This flange ends a short vertical outlet pipe, 160 mm outside with a 4 mm wall, under a slurry tank, and joins it to the plant's pipe. The plant's flange is DN150 PN10: 285 mm across, with eight M20 bolts on a 240 mm circle that straddle the centre lines. The slurry stands less than 0.6 m above the joint, so pressure is slight, but the plant's pipe may hang on the bolts, the place is always wet, and 60 are needed a year.

The counterpart settles the outline and the drilling: 285 mm across, with eight 22 mm holes on 240 mm. What remains is the thickness, the bore and the way it is made.

The pressure is under 0.1 bar, so the pipe's weight and the pull of the bolts decide the thickness. I use 20 mm S235 plate, which also stays flat enough under welding for a soft gasket.

The bore is 162.5 mm, 1.25 mm of play a side. A bore of 160.4 mm, with 0.2 mm a side, is too tight for ordinary steel pipe: that may be 1% oversize, 161.6 mm, and is then 1.2 mm too large to enter. At 162.5 mm even that pipe slides in and can be squared up, and the weld has at most about 2 mm a side to bridge, on a pipe 1% undersize. The plate is thick enough for the pipe to stop short of the face, with a weld inside that leaves the joint face clean.

Outline and bore are laser cut. The bolt holes are drilled in a jig, and the flange is painted after welding.

The model, in CadQuery:

```python
"""Outlet flange."""

import cadquery as cq

HEAVY = 20
PIPE_PLAY = 1.25  # play a side, since the pipe may be 1% oversize
CLEAR = {4: 4.2, 5: 5.5, 6: 6.6, 8: 9, 10: 11, 12: 13.5, 16: 17.5, 20: 22}
OUTLET_D = 160
OUTLET_FLANGE = 285
OUTLET_PCD = 240
d = OUTLET_FLANGE
bore = OUTLET_D + 2 * PIPE_PLAY
t = HEAVY
holes = (OUTLET_PCD / 2, 8, CLEAR[20])

result = (
    cq.Workplane("XY")
    .circle(d / 2)
    .circle(bore / 2)
    .polarArray(holes[0], 180 / holes[1], 360, holes[1])
    .circle(holes[2] / 2)
    .extrude(t)
)
```
